Twelve of these sit on a hexagonal steel shaft, 8 mm across flats, and each moves one acetal slide of an infusion pump to and fro by 3.8 mm. They stand in two banks of six, side by side in each; between the banks sits a 7.2 mm long spacer, whose ends key to its neighbours and carry the phase across. Slides are 3.54 mm thick at a pitch of 3.6 mm, with a window 16.25 mm wide in the direction of travel. Each place must follow its neighbour by 30 degrees, although the shaft offers only 60 degree steps, and an assembler must not be able to close the pump with one in the wrong phase: the whole stack has 0.8 mm of end play. The push is 50 N, at up to 100 rpm, greased. That makes 360,000 pieces a year.

One mould should serve all twelve places. The hexagon is therefore turned 15 degrees from the throw: put on either way round, the same piece gives positions every 30 degrees.

It is moulded in PA6, which runs well on the slides' acetal. A disc of 16 mm diameter and 2 mm thickness sits 1.9 mm off centre, for the 3.8 mm stroke. It has 0.25 mm of play in the window.

An 11.6 mm hub spaces the discs, so that each stays about 0.8 mm clear of the next slide. Each end of the hub carries a dog, half a ring 1.2 mm high. The dogs of neighbours close up only when they stand 30 degrees apart. In a wrong phase the stack grows by 1.2 mm, more than its 0.8 mm of play, and doesn't fit the pump.

CAD program (OpenSCAD, mm):

```openscad
/*
Eccentric. Its hexagon stands a half step off its throw, so that it gives twelve positions when turned over. The hub keeps the greased disc clear of the next slide,
and the dog on each of its ends lets the next disc close up only when that is 30 degrees on.
*/

$fn = 96;

PITCH = 3.6;
THROW = 1.9;
PHASE = 30;
CAM_D = 16;
HEX = 8;
HUB_D = 11.6;
DOG = 1.2;

// Takes up its length of the camshaft. The dog on each end is half a ring that starts at the given angle.
module dogged_hub(length, dogs, hexagon) {
    h = (length + DOG) / 2 - 0.01;
    r = HUB_D / 2;
    r_end = r - h * tan(0.5);

    difference() {
        rotate_extrude()
            polygon([[0, -h], [r_end, -h], [r, 0], [r_end, h], [0, h]]);

        // gaps, bottom then top
        for (i = [0, 1])
            rotate(dogs[i])
                mirror([0, 0, 1 - i])
                    translate([-7, -7, (length - DOG) / 2 - 0.01])
                        cube([14, 7.04, length]);

        // socket
        rotate(hexagon)
            cylinder(d = (HEX + 2 * 0.07) / cos(30), h = 2 * length, center = true, $fn = 6);
    }
}

module cam() {
    difference() {
        translate([THROW, 0, 0])
            cylinder(d = CAM_D, h = 2, center = true);
        cylinder(r = HUB_D / 2 - 0.5, h = 2 * PITCH, center = true);
    }
    dogged_hub(PITCH, [-PHASE / 2, PHASE / 2], -PHASE / 2);
}

cam();
```
